A drone's camera tilts between two barrels of a yoke. A motor in one drives it; this part closes the other and carries the camera's free end. Datum: the tilt axis, and the barrel's end face; "in" is toward the camera, y to the rear, z up. In mm.

- Barrel: 15.6 outside, bore 13.2, with a tail 10 high that reaches back to y 12.9.
- In the end face: a screw pilot for a 1.4 mm screw at y 10, z 0, and a 1.55 hole at y 9.6, z -3.2.
- Bearing in the camera: bore 3, inner ring 4.2 outside, width 2, its near face 6.8 in. Only the inner ring may be touched. The camera's wall has a 4.8 hole before it.
- The camera weighs about 10 g, and meets five times its weight in a hard landing.
- Outside, 4.2 is free.
- 50,000 a year.

Cap and axle are one moulding, so the bearing's place depends on a single part. The load is tiny, half of 0.5 N, and the bearing's bore sets the axle's size. PC-ABS is stiff enough and keeps its shape.

The axle is a stub of 2.94 mm, 2 mm long, with a chamfered end. Behind it a thicker stem, tapering from 3.9 to 3.7 mm, makes a shoulder 6.8 mm in. The shoulder is smaller than the 4.2 mm inner ring, so it never rubs the outer one, and the stem clears the camera's wall by about 0.5 mm.

Centring comes from a plug 1.5 mm deep that enters the barrel's bore with 0.15 mm of play. It is hollowed to keep the walls even. A 1.4 mm dowel sets the angle and one screw holds the cap.

The cover follows the barrel and its tail and is 1.6 mm thick. A 9.6 mm crown rises to 3.3 mm, within the space outside; it is hollow, and the stem stands on its 1.2 mm floor.

The model, in OpenSCAD:

```openscad
/* Idler cap. The origin lies on the tilt axis, midway between the barrels: this barrel's end face is at x = -22, and +x points in, toward the camera. */

$fn = 96;
eps = 0.01;

WALL = 1.2;
RIB = 1.0;
PIN_DRAFT = 0.6;
CAMERA = [32.2, 16.8];
BARREL_D = 15.6;
BARREL_X = [16.7, 22];
YOKE_Y = [10.7, 12.9];
YOKE_HEIGHT = 10;
SIDE_CAP_T = 1.6;
SIDE_CAP_CROWN = 9.6;
SIDE_CAP_X = 25.3;
SIDE_CAP_SCREW_Y = 10;
CAP_DOWEL = [9.6, -3.2, 1.4];
IDLER = [3, 6, 2];  // bearing MR63
IDLER_LIP = 0.9;

inner = BARREL_X[1];
outer = BARREL_X[1] + SIDE_CAP_T;
shoulder = CAMERA[0] / 2 - IDLER_LIP;

function polar(r, degrees) = [r * cos(degrees), r * sin(degrees)];

// A round feature of diameter d at start, which narrows by the draft toward end.
module peg(u, v, start, end, d, draft = 0) {
    height = abs(end - start);
    translate([u, v, start])
        mirror([0, 0, end < start ? 1 : 0])
            cylinder(h = height, r1 = d / 2, r2 = d / 2 - height * tan(draft));
}

// The tail that runs back from the barrel, with its outline moved in by inset.
module tail(back, inset = 0) {
    r = 1.5;
    front = polar(BARREL_D / 2 - 0.02, 76);
    lean = atan((front[1] - YOKE_HEIGHT / 2) / (back - front[0]));
    tip = polar(BARREL_D / 2 - 0.02 - inset, 76);
    hull()
        for (side = [-1, 1]) {
            translate([back - r, side * (YOKE_HEIGHT / 2 - r * tan(45 - lean / 2))])
                circle(r - inset);
            polygon([[tip[0], 0], [tip[0], side * tip[1]], [back - r, 0]]);
        }
}

// A plate from the outline children(0), chamfered to children(1) on its outer face.
module plate(chamfer) {
    hull() {
        translate([0, 0, inner])
            linear_extrude(SIDE_CAP_T - chamfer) children(0);
        translate([0, 0, outer - eps])
            linear_extrude(eps) children(1);
    }
}

// The raised crown, with its rim rounded.
module crown(draft = 8, fillet = 0.5) {
    r = SIDE_CAP_CROWN / 2;
    rim_z = SIDE_CAP_X - fillet;
    rim_r = r - (rim_z - outer) * tan(draft) - fillet / cos(draft);
    steps = 16;
    rotate_extrude()
        polygon(concat(
            [[0, outer - eps], [r, outer - eps], [r, outer]],
            [for (i = [0:steps])
                [rim_r, rim_z] + polar(fillet, draft + (90 - draft) * i / steps)],
            [[0, SIDE_CAP_X]]
        ));
}

// The cover with its raised crown and the dowel that clocks it, drawn along +z for the barrel at +x.
module side_cap() {
    difference() {
        union() {
            plate(0.5) {
                circle(BARREL_D / 2);
                circle(BARREL_D / 2 - 0.5);
            }
            plate(0.5) {
                tail(YOKE_Y[1]);
                tail(YOKE_Y[1], 0.5);
            }
            crown();
            peg(CAP_DOWEL[0], CAP_DOWEL[1], inner + eps, inner - 1.8, CAP_DOWEL[2], 2);
        }
        peg(0, 0, inner - eps, SIDE_CAP_X - WALL, SIDE_CAP_CROWN - 3.8, 8);
        peg(SIDE_CAP_SCREW_Y, 0, inner - eps, outer + eps, 1.6);
        peg(SIDE_CAP_SCREW_Y, 0, outer - 0.6, outer + eps, 3);
    }
}

// The ring that fits into the barrel.
module spigot() {
    difference() {
        peg(0, 0, inner + eps, inner - 1.5, BARREL_D - 2 * WALL - 0.15, 4);
        peg(0, 0, inner - 1.5 - eps, inner + 2 * eps, BARREL_D - 2 * WALL - 2.3);
    }
}

// The pin with its shoulder and the chamfered journal for the bearing.
module pin() {
    d = IDLER[0] - 0.06;
    chamfer = 0.3;
    peg(0, 0, SIDE_CAP_X - RIB, shoulder, IDLER[0] + 0.9, PIN_DRAFT);
    hull() {
        peg(0, 0, shoulder + eps, shoulder - IDLER[2] + chamfer, d);
        peg(0, 0, shoulder + eps, shoulder - IDLER[2], d - 2 * chamfer);
    }
}

mirror([1, 0, 0])
    rotate([90, 0, 90])
        union() {
            side_cap();
            spigot();
            pin();
        }
```
